- Hangs a crane's pane-carrying head on the boom and takes the pull that tilts it. Two lugs work side by side.
- Datum: the head's pivot pin, 25 mm. Forward is toward the glass, up is along the pane.
- Tilt link's pin, 25 mm: 26 forward, 93 up.
- Head plate: its rear face is 60 forward, from 60 below to 85 above the pivot. The lug is welded to it.
- The parts between the two lugs are up to 105 mm wide overall.
- Worst pull at the tilt pin: 56 kN for the pair, at the hydraulic relief pressure. The pivot sees about as much.
- The pins are held still in the lugs; both lugs must line up.
- Outdoors, painted. 80 a year.

Each lug takes half of the 56 kN. At 12 mm thick, the tilt pin bears with 28 kN / (12 × 25) = 93 MPa. The eye has a 25 mm radius, so 12.5 mm of metal is left on each side of the hole, and the net section also sees 93 MPa. S355 carries both easily.

The shape is the shortest outline round the two pins and the weld: a 42 mm radius at the pivot, 25 mm at the tilt pin, and a straight front edge against the head plate. That edge meets the plate over 141 mm and runs on above it to back up the tilt eye.

It is laser cut from flat plate and tumbled. The two 25 mm holes are reamed after welding so that the pins pass through both lugs.

The part in build123d (millimetres):

```python
"""Head lug."""

import math
from functools import cache
from build123d import *

def tan(a): return math.tan(math.radians(a))


HEAD_PIN = 25
LINK_T = 12
LINK_R = 25
CRANK = (26, 93)
HEAD_A = 60
HEAD_SPAN = (-60, 85)
Z = Vector(0, 0, 1)


def outline(*nodes):
    """A face, anticlockwise. (x, y) is a corner, (x, y, r) a rounded corner, (x, y, -r) an arc of radius r about that point."""
    at = [Vector(n[0], n[1]) for n in nodes]
    r = [n[2] if len(n) > 2 else 0 for n in nodes]
    runs = []
    for i in range(len(at)):
        j = (i + 1) % len(at)
        ri, rj, span = max(-r[i], 0), max(-r[j], 0), at[j] - at[i]
        out = span.normalized().rotate(Axis.Z, -90 - math.degrees(math.asin((rj - ri) / span.length)))
        runs.append([at[i] + out * ri, at[j] + out * rj])
    ways, edges = [(b - a).normalized() for a, b in runs], []
    for i in range(len(at)):
        if r[i] > 0:
            back = r[i] * tan(ways[i - 1].get_angle(ways[i]) / 2)
            runs[i - 1][1], runs[i][0] = at[i] - ways[i - 1] * back, at[i] + ways[i] * back
    for i in range(len(at)):
        if r[i]:
            edges.append(Edge.make_tangent_arc(runs[i - 1][1], ways[i - 1], runs[i][0]))
        edges.append(Edge.make_line(*runs[i]))
    return Face(Wire(edges))


def holes(d, *points):
    """Through holes along z."""
    with Locations(*points):
        Hole(d / 2)


@cache
def make_head_lug():
    with BuildPart() as p:
        extrude(outline((HEAD_A, HEAD_SPAN[0] + 4), (HEAD_A, CRANK[1] + LINK_R, 12), (*CRANK, -LINK_R), (0, 0, -42)), LINK_T, Z)
        holes(HEAD_PIN, (0, 0), CRANK)
    return p.part


result = make_head_lug()
```
